- Joins a food gripper's central post to a robot wrist. Datum: centre of the robot's face, with angles from the gripper's long axis.
- Robot side: ISO 9409-1-50-4-M6, 63 mm across, with a 31.5 mm recess. Four M6 threads lie on a 50 mm circle, the first at 22.5°. A 6 mm dowel hole lies on the same circle at 67.5°.
- The robot screws are M6 × 14 with 1.6 mm washers and need about 6 mm of thread in the wrist.
- Post side: a 26 mm round end, 24 mm over its four flats, with a 6 mm centre bore, 4.5 mm deep. M5 threads lie 8 mm out at 45° and 225°. A 4 mm dowel, 9 mm out at 135°, stands 3 mm proud.
- The post is screwed on first, from the robot side, so its screw heads must not touch the floor of the robot's recess.
- Worst load: 13 N m of bending from a knock.
- Washed daily; 800 a year.

Rim, spigot, boss and pilot share one axis, so the disc is turned from 6061-T6 in two chuckings and then drilled.

The 31.48 mm spigot, 3 mm high, centres it in the wrist. A plate thickness of 6 mm leaves 14 - 1.6 - 6 = 6.4 mm of each screw in the robot's thread.

Below, a 26 mm boss, 6 mm high, continues the line of the post. A 5.95 mm pilot, 3 mm long, enters the post's bore and centres it, while a 4.1 mm hole over the dowel fixes the angle.

The M5 screws come down through the spigot. Their countersinks are 11.6 mm across, so an 11.2 mm head sits 0.2 mm below the face and cannot touch the wrist. The hole for the robot's dowel is 0.03 mm under size, to hold the dowel by press fit. Eight spare 6.6 mm holes on a 40 mm circle take out about 4 g.

CAD program (build123d, mm):

```python
"""Adapter disc. Origin: the middle of the face that lies on the robot."""

import math
from build123d import *

DISC_D, DISC_T = 63, 6
DISC_BOSS_H = 6
SPIGOT_D, SPIGOT_H = 31.48, 3  # 31.5 h7
BOLT_CIRCLE, BOLT_COUNT, BOLT_ANGLE = 50, 4, 22.5
FLANGE_DOWEL_D = 6
FLANGE_DOWEL_ANGLE = BOLT_ANGLE + 45
SPARE_CIRCLE, SPARE_COUNT = 40, 8  # spare holes, which lighten the disc
PILOT_D = 6
PILOT_H = 3
PILOT_PLAY = 0.05
EDGE = 0.4  # broken edges and lead-ins
CLEAR = {4: 4.5, 5: 5.5, 6: 6.6}  # clearance holes, ISO 273
POST_D = 26
POST_SCREW_R, POST_DOWEL_R, POST_SCREW_ANGLE = 8, 9, 45
POST_SINK_D = 11.6
DOWEL_D = 4
DOWEL_PRESS, DOWEL_SLIP = 0.03, 0.1  # reamed under size, so that no dowel can drop into the food; drilled over size in the mating piece


def polar(r, angle):
    return r * math.cos(math.radians(angle)), r * math.sin(math.radians(angle))


BOLTS = [polar(BOLT_CIRCLE / 2, BOLT_ANGLE + 360 / BOLT_COUNT * k) for k in range(BOLT_COUNT)]
SPARES = [polar(SPARE_CIRCLE / 2, 360 / SPARE_COUNT * k) for k in range(SPARE_COUNT)]
FLANGE_DOWEL = polar(BOLT_CIRCLE / 2, FLANGE_DOWEL_ANGLE)
POST_SCREWS = [polar(POST_SCREW_R, POST_SCREW_ANGLE + a) for a in (0, 180)]
POST_DOWEL = polar(POST_DOWEL_R, POST_SCREW_ANGLE + 90)
UP, DOWN = (Align.CENTER, Align.CENTER, Align.MIN), (Align.CENTER, Align.CENTER, Align.MAX)


def hole_shape(*steps, tip=0):
    """A hole down from z = 0 as a solid: (diameter, depth) along its wall, then a point of that length."""
    with BuildPart() as hole:
        with BuildSketch(Plane.XZ):
            Polygon((0, 0), *((d / 2, -z) for d, z in steps), (0, -steps[-1][1] - tip), align=None)
        revolve(axis=Axis.Z)
    return hole.part


def plain_hole(d, depth, tip=0):
    return hole_shape((d + 2 * EDGE, 0), (d, EDGE), (d, depth), tip=tip)


def from_above(z):
    return Plane.XY.offset(z)


def from_below(z):
    """x stays, y is mirrored."""
    return Plane((0, 0, z), x_dir=(1, 0, 0), z_dir=(0, 0, -1))


foot = -DISC_T - DISC_BOSS_H
with BuildPart() as disc:
    Cylinder(DISC_D / 2, DISC_T, align=DOWN)
    Cylinder(SPIGOT_D / 2, SPIGOT_H, align=UP)
    Cylinder(POST_D / 2, -foot, align=DOWN)
    Cylinder((PILOT_D - PILOT_PLAY) / 2, PILOT_H - foot, align=DOWN)
    rims = ((SPIGOT_D, SPIGOT_H), (DISC_D, 0), (DISC_D, -DISC_T), (POST_D, foot), (PILOT_D - PILOT_PLAY, foot - PILOT_H))
    chamfer([e for e in disc.edges().filter_by(GeomType.CIRCLE) if any(math.dist((2 * e.radius, e.arc_center.Z), rim) < 0.01 for rim in rims)], EDGE)
    with Locations(from_below(-DISC_T)), Locations(*[(x, -y) for x, y in BOLTS + SPARES]):
        add(plain_hole(CLEAR[6], DISC_T), mode=Mode.SUBTRACT)
    with Locations(FLANGE_DOWEL):
        add(plain_hole(FLANGE_DOWEL_D - DOWEL_PRESS, DISC_T), mode=Mode.SUBTRACT)
    with Locations(from_above(SPIGOT_H)), Locations(*POST_SCREWS):
        CounterSinkHole(CLEAR[5] / 2, POST_SINK_D / 2, counter_sink_angle=90)
    with Locations(from_below(foot)), Locations((POST_DOWEL[0], -POST_DOWEL[1])):
        add(plain_hole(DOWEL_D + DOWEL_SLIP, SPIGOT_H - foot), mode=Mode.SUBTRACT)

result = disc.part
```
